Close a toy rover's drive from above: keep four shafts in open notches and the motor in its cradle. Coordinates: x left, y rear, z up from the table, at the base's middle.

Notch walls, 1.6 mm thick, the first 3.5 (x, y, top z): (−19.4, 26, 12.7), (1.8, 26, 12.5), (−4.4, 17, 12.2), (15.8, 17, 12.0), (15, 8, 11.5), (0, −0.1, 12.0), (0, −7.4, 12.2). Shafts lift with up to 7 N, the motor with 2 N.

Motor: 20 mm round, 15 over horizontal flats, axis x −15.5, z 20.3, y −7.5 to 17.5, then a 6 mm nose boss. Its worm fills x −19 to −12 behind that. Its two leads rise at (−24, −13.3) and (−9, −13.3).

Posts, 5 mm, for 2.3 mm screws: (±30, −16, 25.4), (9, 26.5, 18.5).

Keep clear: battery case above z 22.2, x −3.7 to 21.7; its two solder tags, which hang to z 19.8 behind y 31.6; its leads, which lie above z 20.8 behind y 28.7 and rise at x −9 to −3, y 26 to 31; a wheel up to z 21.5, x ±10.5, y −14 to −8.3. A child fits it and greases the gears. 100,000 a year.

The motor wants a high cover and the battery case a low one, so I make one ABS moulding with a deck at z 25.4 and a trough whose underside is at 18.5. Both are 1.5 mm thick, and the trough's steep sides stiffen the plate. The trough stops at y −8.2, short of the wheel.

A finger reaches down to each notch and ends 0.02 mm above the wall, so that the screws seat the part on its posts. Moulding can use up that gap, but the wall stands 0.15 mm above a resting shaft, so a finger then lands on the wall and never clamps the shaft. The finger at x −20.3 is 1.6 mm thick and keeps beside the worm.

A window 17.3 mm wide lets the motor's back through. Its edges lie just over the motor's round sides and hold it down along its length, and a short wall bears on the nose boss. Collars find the posts before the screws go in. Three 3 mm holes let grease reach the teeth. All fingers point one way, so the tool needs no slides.

Two corners of the motor's window set the deck's outline. With an edge from (−31, 14) to (−22, 20), and an end at x −6 ahead of the trough, the deck would be only 1.0 mm wide at (−6.4, −7.9) and 0.8 mm at (−24.4, 17.9). A lift of 7 N at the front finger puts 3 N on the post at x −30, 24 mm from the line through both necks; 72 N mm over their 0.69 mm³ would be about 100 MPa, and ABS yields near 40. So that edge lies 4 mm further to the rear, and ahead of the trough the deck, but not the trough's side, runs on over the wheel to x −4.3, 0.6 mm short of the battery case's room. That leaves 2.6 and 4.2 mm, and about 30 MPa.

The model, in build123d:

```python
"""Gear retainer. Shuts the gears' seats from above and holds the motor down."""

from math import asin, cos, degrees, radians, sin, tan
from build123d import *

DRAFT = 0.6  # ribs, posts and bores
SHUT_OFF = 3.5  # windows and slits, where steel meets steel
WALL = 1.6
SCREW_CLEAR = 2.6
BOSS_D = 5.2
BASE_R = 42
FLOOR_Z = 7.5
FLOOR_TOP = FLOOR_Z + WALL
WELL_Z = 3.8
WELL_FLOOR = 1.3
AXLE_Y, TYRE_D = 8, 21
AXLE_Z = TYRE_D / 2
BODY_D = 2.4
SHAFT_D = 2
JOURNAL_D = 1.8
HUB_PROUD = 0.4
TYRE_W = 3.4
WHEEL_L = 5.4
SEAT_T, SEAT_W, SEAT_PLAY, END_PLAY, THRUST_PLAY = 1.6, 5.6, 0.15, 0.2, 0.05  # bearing walls; each mitre gear thrusts against one
CROSS_AHEAD, CROSS_LIFT = 18.5, 0.5  # the cross wheel, from the axle and above the table
CROSS_TILT = degrees(asin(CROSS_LIFT / CROSS_AHEAD))  # it stands square on the table once the robot has tipped
CROSS_HUB = CROSS_AHEAD - TYRE_W / 2 - HUB_PROUD
MODULE = 0.5
WHEEL_TEETH, PINION_TEETH, SHIFT = 24, 12, 0.25
CENTRES, TRAIN_RISE = MODULE * (WHEEL_TEETH + PINION_TEETH) / 2, 3  # the train rises so many degrees toward the tail
GEAR_FACE = 2.5
GEAR_STEP = 14
GEAR_ENDS = (-1.9, GEAR_STEP + 2.3)
MITRE_R = 4.9
MITRE_BACK = 7.2
WORM_PITCH_D = 6
WORM_L = 10
WORM_GAP = 3.5
MOTOR_L = 25
NOSE_BOSS = (6, 1.6)
MOTOR_TAG = (7.5, 2, 3)
MOTOR_X = -15.5
FIRST_GEAR, SECOND_GEAR = [Vector(MOTOR_X + (2 - k) * GEAR_STEP, AXLE_Y + k * CENTRES * cos(radians(TRAIN_RISE)), AXLE_Z + k * CENTRES * sin(radians(TRAIN_RISE))) for k in (2, 1)]
AXLE_GEAR_X = MOTOR_X + 2 * GEAR_STEP
AXLE_GEAR_BACK = AXLE_GEAR_X + GEAR_FACE / 2 + HUB_PROUD
MOTOR_Y, MOTOR_Z = FIRST_GEAR.Y - WORM_GAP - WORM_L / 2, FIRST_GEAR.Z + MODULE * (WHEEL_TEETH / 2 - SHIFT) + WORM_PITCH_D / 2
MOTOR_TAIL = MOTOR_Y - MOTOR_L
DECK_Z, TROUGH_Z, TROUGH_W, DECK_T = 25.4, 18.5, 25.6, 1.5
DECK_POSTS = ((-30, -16, DECK_Z), (30, -16, DECK_Z), (9, 26.5, TROUGH_Z))
LEAD_SLOT_Y = MOTOR_TAIL - 5.8
CASE_AT = (9, 6)


def slope(height, draft=DRAFT):
    return abs(height) * tan(radians(draft))


def about(middle, size):
    return middle - size / 2, middle + size / 2


def level(z0, z1, at=(0, 0)):
    """The sketch plane at z0 that faces z1."""
    return Plane((*at, z0), x_dir=(1, 0, 0), z_dir=(0, 0, 1 if z1 > z0 else -1))


def post(d, z0, z1, at=((0, 0),), draft=DRAFT, mode=Mode.ADD):
    """Round posts or holes at the given places, d across at z0, that narrow toward z1."""
    with BuildSketch(level(z0, z1)) as plan:
        Circle(d / 2)
    extrude([Pos(*spot) * plan.sketch.face() for spot in at], abs(z1 - z0), taper=draft, mode=mode)


def wall(xs, ys, z0, z1, draft=DRAFT, r=0, turns=(0,), mode=Mode.ADD):
    """A wall or pocket that spans xs and ys at z0 and narrows toward z1; turns repeats it about the z axis."""
    size = abs(xs[1] - xs[0]), abs(ys[1] - ys[0])
    with BuildSketch(level(z0, z1, (sum(xs) / 2, sum(ys) / 2))) as plan:
        RectangleRounded(*size, r) if r else Rectangle(*size)
    extrude([Rot(0, 0, turn) * plan.sketch.face() for turn in turns], abs(z1 - z0), taper=draft, mode=mode)


def outline(points, plane=Plane.XY):
    """A sketch through (u, v) or (u, v, corner radius)."""
    with BuildSketch(plane) as sketch:
        Polygon(*[p[:2] for p in points], align=None)
        for u, v, r in (p for p in points if len(p) == 3):
            fillet(sketch.vertices().sort_by_distance((u, v, 0))[0], r)
    return sketch.sketch


CROSS = Plane((0, AXLE_Y, AXLE_Z), (1, 0, 0), (0, -cos(radians(CROSS_TILT)), sin(radians(CROSS_TILT))))
WELL_TOP = WELL_Z + WELL_FLOOR
CROSS_THRUST = MITRE_BACK + THRUST_PLAY + slope(2, CROSS_TILT)


def seat_across(x, way, shaft, d, foot=FLOOR_TOP, thick=SEAT_T):
    """A bearing wall with its face at x: its spans in x and y, the shaft's middle, way and diameter there, and the level that it stands on."""
    xs = sorted((x, x + way * thick))
    return xs, about(shaft.Y, SEAT_W), Vector(sum(xs) / 2, shaft.Y, shaft.Z), (1, 0, 0), d, foot


def gear_seats():
    """The bearing walls that the retainer shuts; the first reaches out past the worm."""
    left, right = GEAR_ENDS[0] - END_PLAY, GEAR_ENDS[1] + END_PLAY
    found = [
        seat_across(FIRST_GEAR.X + left, -1, FIRST_GEAR, BODY_D, thick=SEAT_T + 1.9),
        seat_across(SECOND_GEAR.X + left, -1, SECOND_GEAR, BODY_D, WELL_TOP),
        *[seat_across(gear.X + right, 1, gear, SHAFT_D) for gear in (FIRST_GEAR, SECOND_GEAR)],
        seat_across(AXLE_GEAR_BACK + THRUST_PLAY, 1, CROSS.origin, JOURNAL_D, WELL_TOP),
    ]
    for along in (CROSS_THRUST + SEAT_T / 2, CROSS_HUB - END_PLAY - SEAT_T / 2):
        middle = CROSS.from_local_coords((0, 0, along))
        found.append((about(0, SEAT_W), about(middle.Y, SEAT_T), middle, tuple(CROSS.z_dir), BODY_D, FLOOR_TOP))
    return found


CROSS_WINDOW_Y = (AXLE_Y - CROSS_HUB - WHEEL_L - 0.5, AXLE_Y - CROSS_HUB + END_PLAY)
MOTOR_TAGS = [(MOTOR_X + side * MOTOR_TAG[0], MOTOR_TAIL - MOTOR_TAG[2], MOTOR_Z + MOTOR_TAG[1]) for side in (-1, 1)]


def trough(grow=0):
    """The room over the retainer's low middle, or with grow its underside too; it runs the length of the base."""
    floor, top, half = TROUGH_Z + DECK_T - grow, DECK_Z + DECK_T, TROUGH_W / 2 + grow - slope(grow, SHUT_OFF)
    flare = slope(top - floor, SHUT_OFF)
    section = [(-half, floor), (half, floor), (half + flare, top), (-half - flare, top)]
    with BuildPart() as room:
        extrude(outline([(CASE_AT[0] + x, z) for x, z in section], Plane.XZ), 2 * BASE_R, both=True)
    return room.part


top, front = DECK_Z + DECK_T, CROSS_WINDOW_Y[1]
plan = [(-34, -20.4, 3.5), (-6, -20.4, 2), (-6, front), (24, front), (24, -20.4, 2), (34, -20.4, 3.5), (34, -11, 3), (27, 14, 3), (20, 14, 1), (20, 21, 2), (13, 30.7, 3), (-1, 30.7, 1.5), (-1, 22.5, 1), (-10.5, 22.5, 1), (-10.5, 33, 2), (-22, 33, 2), (-22, 24, 2), (-31, 18, 3), (-31, -6, 3), (-34, -11, 3)]
with BuildPart() as retainer:
    wall(about(0, 2 * BASE_R), about(0, 2 * BASE_R), DECK_Z, top, 0)
    add(trough(DECK_T))
    add(trough(), mode=Mode.SUBTRACT)
    extrude(outline(plan, Plane.XY.offset(top)), top - TROUGH_Z, dir=(0, 0, -1), taper=DRAFT, mode=Mode.INTERSECT)
    # Ahead of the trough the deck alone runs on over the wheel, to widen the neck at the corner of the motor's window
    wall((-8, -4.3), (-18, front + 2), top, DECK_Z, r=1)
    # Windows for the motor's back, for grease and for the motor leads
    wall(about(MOTOR_X, 17.3), about(MOTOR_Y - MOTOR_L / 2, MOTOR_L + 0.2), top, DECK_Z, 0, mode=Mode.SUBTRACT)
    post(3, top, TROUGH_Z, [(FIRST_GEAR.X, FIRST_GEAR.Y), (MITRE_R + 1, AXLE_Y - 3), (AXLE_GEAR_X - 1, AXLE_Y + 6)], 0, Mode.SUBTRACT)
    for x, _, _ in MOTOR_TAGS:
        wall((x - 3.5, x + 0.5), about(LEAD_SLOT_Y, 3), top, DECK_Z, 0, r=1, mode=Mode.SUBTRACT)
    # A finger over each seat; the first keeps to the side of the worm
    for xs, ys, middle, way, d, _ in gear_seats():
        wall((xs[0], xs[0] + SEAT_T) if way[0] else xs, ys, DECK_Z if middle.X < MOTOR_X else TROUGH_Z, middle.Z + (d + SEAT_PLAY) / 2 + 0.02)
    wall(about(MOTOR_X, NOSE_BOSS[0]), about(MOTOR_Y + 0.85, 1.3), DECK_Z, MOTOR_Z + NOSE_BOSS[0] / 2)
    # Collars that find the posts
    for x, y, z in DECK_POSTS:
        post(BOSS_D + 2.4, z, z - 1.5, [(x, y)])
        post(BOSS_D + 0.4, z - 1.5, z, [(x, y)], 8, Mode.SUBTRACT)
        post(SCREW_CLEAR, z + DECK_T, z, [(x, y)], 0, Mode.SUBTRACT)

result = retainer.part
```
